- Hangs a 340 kg grinding head from its lifting arms. The lugs work in pairs, one pair on each side of the head.
- Datum: the pin on which the head tilts, 20 mm in diameter. A second 20 mm pin, the tilt stop, lies 60 mm behind it at the same height.
- The lug is welded to a flat steel plate 75 mm below the pins. The plate is round, 382 mm in radius; each pair is centred 335 mm to the side of its middle, level with the datum pin.
- An arm with a 45 mm end radius swings between the two lugs of a pair, which stand 25 mm apart.
- Load: 1.7 kN down on each pair. On a 10° side slope, 580 N sideways on a single lug.
- 600 a year; dust and vibration.

Sideways load decides more than weight here. One lug may take 580 N at 75 mm, or 43.5 N m at the weld. A foot 145 mm long in 12 mm plate has a modulus of 3,480 mm³, so the stress is 12.5 MPa. Pin pressure is 1,700 / 2 / (20 × 12) = 3.5 MPa.

The foot runs from 50 mm ahead of the tilt pin to 95 mm behind it, under both pins. On the outer lug its rear corner lies 372 mm from the plate's middle, which leaves 10 mm for the weld inside the edge. The top is 28 mm above the pins, with 20 mm corner radii.

The profile is laser cut from S235. Both holes are drilled and reamed through each pair after welding, so the pins pass straight through despite weld distortion.

The part in FreeCAD (millimetres):

```python
"""Head lug, drawn flat: the origin is on the tilt pin's axis at one face, x runs rearward, y up and z through the thickness."""

import FreeCAD as App
import Part
from FreeCAD import Vector

PLATE = 12
HEAD_X = -500
HEAD_TOP = 300
FLOAT = (HEAD_X, 375)
FLOAT_STOP = 60
PIN = 20


def slab(points, t):
    corners = [Vector(x, y, 0) for x, y in points]
    outline = Part.makePolygon(corners + corners[:1])
    return Part.Face(outline).extrude(Vector(0, 0, t))


def holes(shape, places, d, z1):
    for x, y in places:
        shape = shape.cut(Part.makeCylinder(d / 2, z1, Vector(x, y, 0)))
    return shape


drop = HEAD_TOP - FLOAT[1]
part = slab([(-50, drop), (FLOAT_STOP + 35, drop), (FLOAT_STOP + 28, 28), (-28, 28)], PLATE)
top_corners = [
    e for e in part.Edges
    if abs(e.CenterOfMass.y - 28) < 0.001 and abs(e.CenterOfMass.z - PLATE / 2) < 0.001
]
part = part.makeFillet(20, top_corners)
part = holes(part, [(0, 0), (FLOAT_STOP, 0)], PIN, PLATE)

result = part
Part.show(result)
```
